Make the piece that lets a 6 mm vacuum tube (within 0.1 mm, soft polyurethane or hard nylon) slide into a port by hand and then holds it against a 50 N pull. It fits in a 10.5 mm bore; heights run from the end face above it, flat from 8.3 to 10.2 mm across, which takes the pull; 1.02 mm below is the flat edge, 9.4 to 10 mm across, of a funnel that narrows to 6.4 mm at 30 degrees to the axis. A plastic sleeve with a nose 7 mm across rests on the piece 0.64 mm below the datum, and pressing it 1.5 mm further in must free the tube; the port is damp, and 50,000 are needed a year.

It must bite one way and yield the other, so I slope ten teeth inward and down at 45 degrees. The tube pushes them aside as it enters, and a pull draws them tighter. Their hollow edges lie on a 5.6 mm circle, 0.15 mm a side inside the smallest tube. At 50 N each tooth carries 5 N on an edge 1.1 mm wide.

The sloping flats meet the sleeve's nose at its 7 mm edge, so it backs them in a soft tube and spreads them on release.

The rim is closed, 10.4 mm across and only 0.4 mm wide. Being narrow and free, it rolls as the teeth open and shares the bending. At 0.12 mm thick it has 0.9 mm of float before it meets the funnel's edge, which leaves 0.6 mm of the sleeve's travel for opening. The strain then is estimated at 0.57 percent, close to the limit and still to be tested.

Stainless spring strip resists the damp, and one progressive die cuts and bends it.

The part in CadQuery (millimetres):

```python
"""Gripping ring. The origin is on the rim's upper face, which bears on the end face above it; +Z points up."""

from math import cos, hypot, radians, sin, sqrt
import cadquery as cq

TUBE_D = 6  # pneumatic tube 6 x 4, ISO 14743
SEAT_D = 10.5  # H7, the bore that centres the gripping ring
STRIP_T, BEND_R = 0.12, 0.5
RIM_D, RIM_BORE = SEAT_D - 0.1, 9.6
TEETH, TOOTH_W, TOOTH_ROOT_R, KNEE_D = 10, 1.1, 0.3, 8.8  # each tooth's bend begins at the knee
TOOTH_ANGLE, TOOTH_BITE = 45, 0.2  # the tube springs each tooth outward by its bite
TOOTH = radians(TOOTH_ANGLE)
FLAT_R = KNEE_D / 2 - (BEND_R + STRIP_T) * sin(TOOTH)
FLAT_DROP = (BEND_R + STRIP_T) * (1 - cos(TOOTH))
TOOTH_L = (FLAT_R - TUBE_D / 2 + TOOTH_BITE) / cos(TOOTH)
BEND_L = TOOTH * (BEND_R + STRIP_T / 2)
TOOTH_EDGE_R = KNEE_D / 2 - BEND_L - TOOTH_L  # one round punch cuts all the edges, so that they follow the tube

# Knee
knee = (
    cq.Workplane("YZ", origin=(KNEE_D / 2, 0, 0))
    .center(0, -STRIP_T / 2)
    .rect(TOOTH_W, STRIP_T)
    .revolve(TOOTH_ANGLE, (0, -STRIP_T / 2 - BEND_R), (-1, -STRIP_T / 2 - BEND_R))
)

# Flat, with its hollow edge
flat = cq.Plane((FLAT_R, 0, -FLAT_DROP), xDir=(-cos(TOOTH), 0, -sin(TOOTH)), normal=(-sin(TOOTH), 0, cos(TOOTH)))
corner_x = TOOTH_L + TOOTH_EDGE_R - sqrt(TOOTH_EDGE_R**2 - (TOOTH_W / 2) ** 2)
tooth = knee.union(
    cq.Workplane(flat)
    .moveTo(0, -TOOTH_W / 2)
    .lineTo(corner_x, -TOOTH_W / 2)
    .threePointArc((TOOTH_L, 0), (corner_x, TOOTH_W / 2))
    .lineTo(0, TOOTH_W / 2)
    .close()
    .extrude(-STRIP_T)
)

# Rim, with the roots of the teeth
root_l = (RIM_BORE - KNEE_D) / 2 + STRIP_T
roots = (
    cq.Workplane("XY")
    .polarArray(KNEE_D / 2 + root_l / 2, 0, 360, TEETH)
    .rect(root_l, TOOTH_W)
    .extrude(-STRIP_T)
)
ring = (
    cq.Workplane("XY")
    .circle(RIM_D / 2)
    .circle(RIM_BORE / 2)
    .extrude(-STRIP_T)
    .union(roots)
    .edges("|Z")
    .filter(lambda e: abs(hypot(e.Center().x, e.Center().y) - RIM_BORE / 2) < 0.01)
    .fillet(TOOTH_ROOT_R)
)
for i in range(TEETH):
    ring = ring.union(tooth.rotate((0, 0, 0), (0, 0, 1), i * 360 / TEETH))

result = ring
```
